Outer plate of a breaker's spring mechanism. Datum: cam shaft axis, inner face; (back, up) in mm.
- Upright's flat face at −110: M10 at heights −219 and 56, 8 mm pin at −195, all 26 outboard.
- Cam bearing housing: 54 spigot, three M5 on radius 34. Load up to 2.3 kN.
- Countershaft bush, 23 outside, at (0, −93).
- Spacers with 12 mm spigots at (−88, −275), (−88, −7), (−88, 215), (70, −275), (75.4, −65.5), (56.7, −149.8), (−90.5, 117.9).
- Spring anchor: a 20 mm cross rod at (0, −285) that must be able to rise 45. An M8 bolt in the plate's own plane pulls it down from below with 1,430 N.
- M5 for a counter at (76.5, ±33) and a guard at (−58, −225), (−28, −225).
- A cover stands 95 behind the axis.
- 500 a year.

Most of the work is placing holes, so the plate is laser cut from 5 mm S235 and the seats for bearing housing and bush are bored afterwards. The seven 12 mm holes are bored with them, as the spacers' spigots line the plates up. Four 8.4 mm holes take the screws that hold it down for boring.

The upright's holes lie outboard, so the front edge is folded out into a 41 mm foot. This needs no welded bracket and stiffens the edge.

The anchor rod runs in an upright slot, 20.3 mm wide with 45 mm of travel. From there a 9 mm slit leads to the lower edge for the pulling bolt, whose washer bears on that edge. With a 23 mm washer the edge carries 1,430 / (14 x 5) = 20 MPa.

The plate ends 7 mm short of the cover. Its upper rear corner is cut away, as nothing is mounted there.

The part in OpenSCAD (millimetres):

```openscad
// Left plate.

$fn = 96;
EPS = 0.01;

function polar(centre, radius, angle) = centre + radius * [cos(angle), sin(angle)];

// Where a point of a lever lies when the lever stands at that angle.
function carried(centre, point, angle) =
    polar(polar(centre, point[0], angle), point[1], angle + 90);

function seen_from(centre, point) = point - centre;

SIDES = [-1, 1];
CLEAR_8 = 9;  // ISO 273
CLEAR_10 = 11;
BUSH_D = 23;  // ISO 3547: outside, for the 20 mm countershaft
SHEET = 4;
UPRIGHT = 40;
MOUNT_IN = 19;
MOUNT_Z = [156, 431];
MOUNT_PIN_D = 8;  // a spring pin here, and one in the opposite outer plate, keep the mechanism at its height and take the closing blow
MOUNT_PIN_Z = 180;
PLATE_T = 5;
PLATE_BACK = 238;
PLATE_Z = [72, 608];
HAND_HOLE = [198, 136];
HAND_HOLE_D = 52;
PLATE_NOTCH = [  // the corner that left and middle plate do not need
    [82, PLATE_Z[1] + EPS], [82, 510, 15], [138, 510, 15], [165, 466, 15],
    [PLATE_BACK + EPS, 466], [PLATE_BACK + EPS, PLATE_Z[1] + EPS]
];
CAM = [150, 375];
CAM_SPIGOT_D = 54;
CAM_SCREW_R = 34;
FLANGE_SCREWS = [0, 120, 240];
ANCHOR = [150, 90];
ANCHOR_D = 20;
ANCHOR_SLOT = 20.3;
ANCHOR_TRAVEL = 45;
LATCH_AXIS = [62, 446];
MODULE = 2;
PINION_TEETH = 17;
WHEEL_TEETH = 76;
COUNTER_AXIS = polar(CAM, MODULE * (PINION_TEETH + WHEEL_TEETH) / 2, 270);
GUARD_Z = 164;
GUARD_TAB = 22;
GUARD_SCREWS = [for (y = [92, 122]) [y, GUARD_Z - GUARD_TAB + 8]];
HANDLE_ANGLE = 10;
HANDLE_SWING = 45;
HANDLE_D = 12;
SPACER_D = 16;
LATCH_STOP_R = 47;
LATCH_STOP_ANGLE = 93;
HANDLE_STOP_R = 79;
TIES = [
    [62, 100], [62, 368], [62, 590], [220, 100],
    carried(COUNTER_AXIS, [HANDLE_STOP_R, (SPACER_D + HANDLE_D) / 2], HANDLE_ANGLE),
    carried(COUNTER_AXIS, [HANDLE_STOP_R, -(SPACER_D + HANDLE_D) / 2], HANDLE_ANGLE - HANDLE_SWING),
    polar(LATCH_AXIS, LATCH_STOP_R, LATCH_STOP_ANGLE)
];
TIE_HOLE = 12;
TOOLING_HOLES = [[100, 100], [225, 265], [85, 400], [188, 450]];  // M8 screws hold the plates down there for boring
CLOSE_HOLE = 8.4;
FEELER_CASE = 65;
PAD_SCREWS = [for (side = SIDES) [FEELER_CASE + 11.5, side * 33]];


function xy(corner) = [corner[0], corner[1]];
function unit(v) = v / norm(v);

// The arc that rounds corner p between its neighbours a and b.
function rounded(a, p, b, r) =
    let (
        u = unit(a - p),
        v = unit(b - p),
        half = acos(u * v) / 2,
        centre = p + unit(u + v) * r / sin(half),
        from = p + u * r / tan(half) - centre,
        start = atan2(from[1], from[0]),
        sweep = -sign(cross(u, v)) * (180 - 2 * half),
        steps = ceil($fn / 4)
    )
    [for (i = [0 : steps]) polar(centre, r, start + sweep * i / steps)];

// A polygon; a third number rounds that corner.
module outline(corners) {
    n = len(corners);
    polygon([
        for (i = [0 : n - 1])
            each len(corners[i]) == 3
                ? rounded(xy(corners[(i + n - 1) % n]), xy(corners[i]),
                          xy(corners[(i + 1) % n]), corners[i][2])
                : [corners[i]]
    ]);
}

// Cuts through the plate's thickness.
module through() {
    translate([0, 0, -PLATE_T - EPS])
        linear_extrude(PLATE_T + 2 * EPS)
            children();
}

// A plate's origin lies on the cam shaft.
module plate_holes(d, places) {
    through()
        for (place = places)
            translate(seen_from(CAM, place))
                circle(d = d);
}

module plate_notch() {
    through()
        translate(-CAM)
            outline(PLATE_NOTCH);
}

function flange_screws(centre, radius) =
    [for (angle = FLANGE_SCREWS) polar(centre, radius, angle)];

// The plate with its foot folded down.
module mechanism_plate() {
    t = PLATE_T;
    low = seen_from(CAM, [UPRIGHT, PLATE_Z[0]]);
    high = seen_from(CAM, [PLATE_BACK, PLATE_Z[1]]);
    front = low[0];
    bottom = low[1];
    back = high[0];
    top = high[1];
    foot = t + UPRIGHT - SHEET;
    anchor = seen_from(CAM, ANCHOR);
    mouth = CLEAR_8 / 2;
    section = [
        [back, 0], [front, 0, 2 * t], [front, -foot],
        [front + t, -foot], [front + t, -t, t], [back, -t]
    ];

    difference() {
        translate([0, top, 0])
            rotate([90, 0, 0])
                linear_extrude(top - bottom)
                    outline(section);

        for (hole = [[CLEAR_10, MOUNT_Z[0]], [CLEAR_10, MOUNT_Z[1]], [MOUNT_PIN_D, MOUNT_PIN_Z]])
            translate([front - EPS, hole[1] - CAM[1], -(t + UPRIGHT - MOUNT_IN)])
                rotate([0, 90, 0])
                    cylinder(d = hole[0], h = t + 2 * EPS);

        plate_holes(HAND_HOLE_D, [HAND_HOLE]);

        // for the draw bolt
        through()
            translate([anchor[0] - mouth, bottom - EPS])
                square([2 * mouth, anchor[1] - bottom + EPS]);

        plate_holes(CAM_SPIGOT_D, [CAM]);
        plate_holes(5, flange_screws(CAM, CAM_SCREW_R));
        plate_holes(TIE_HOLE, TIES);
        plate_holes(CLOSE_HOLE, TOOLING_HOLES);

        through()
            hull()
                for (y = [0, ANCHOR_TRAVEL])
                    translate(anchor + [0, (ANCHOR_SLOT - ANCHOR_D) / 2 + y])
                        circle(d = ANCHOR_SLOT);
    }
}


difference() {
    mechanism_plate();
    plate_holes(BUSH_D, [COUNTER_AXIS]);
    plate_holes(5, [for (screw = PAD_SCREWS) carried(CAM, screw, 0)]);
    plate_holes(5, GUARD_SCREWS);
    plate_notch();
}
```
